Each side of a drone's camera yoke has a round pocket; one holds screw heads and fine wires, the other a pin head. Both have to be shut against dust and look finished.

- Pocket: 20.15 mm across at its mouth, narrowing slightly inward; beyond a radius of 8 mm its contents stay at least 1 mm below the ledge.
- Round the mouth lies a flat ledge out to a radius of 11.6 mm.
- Behind the ledge, each pocket also opens upward into the yoke's cable channel, a slot about 2.5 mm wide with an open top.
- The yoke swings close past the drone's body, so stay within 1.5 mm of the ledge.
- Nothing presses on it but a finger. It need not come off again.
- Outdoor use, -10 to 40 °C.
- Two a drone, 400,000 a year.

With no load to speak of, this is a cosmetic disc: PC-ABS moulds with a good surface, takes adhesive well and needs no paint. Both sides of the yoke take the same piece, because it is fully round.

The disc is 23.2 mm across, to cover the ledge. It is 0.5 mm thick at the rim and rises to 1.1 mm in the middle, inside the 1.5 mm allowed; the thin rim leaves little edge to catch.

A ring underneath, 19.9 mm outside and 0.6 mm deep, drops into the pocket with about 0.12 mm of play all round and centres the cap. The ring is 0.6 mm wide, with its inside at a radius of 9.35 mm, and shallow enough to stay clear of the contents. The disc above it is about 1.0 mm thick, and a ring as wide as that could show as a sink mark on the face; about 0.6 mm is the usual limit. The 1.65 mm of flat outside it takes the adhesive. All faces draw one way, so the mould needs no slides.

The cap shuts only the pocket's mouth. Dust can still come in through the cable channel, about 2.5 mm wide, so on both sides the channel is filled with neutral-cure silicone where it meets the pocket, round any wires, before the cap goes on.

The part in CadQuery (millimetres):

```python
"""Yoke cap."""

import cadquery as cq

CHEEK_R = 11.6

r = CHEEK_R - 1.65

# A profile of (radius, z) revolved about the upright
result = (
    cq.Workplane("XZ")
    .polyline([
        (0, 0),
        (r - 0.6, 0),
        (r - 0.55, -0.6),
        (r - 0.05, -0.6),
        (r, 0),
        (CHEEK_R, 0),
        (CHEEK_R - 0.05, 0.5),
        (CHEEK_R - 0.9, 1),
        (0, 1.1),
    ])
    .close()
    .revolve(360, (0, 0, 0), (0, 1, 0))
)
```
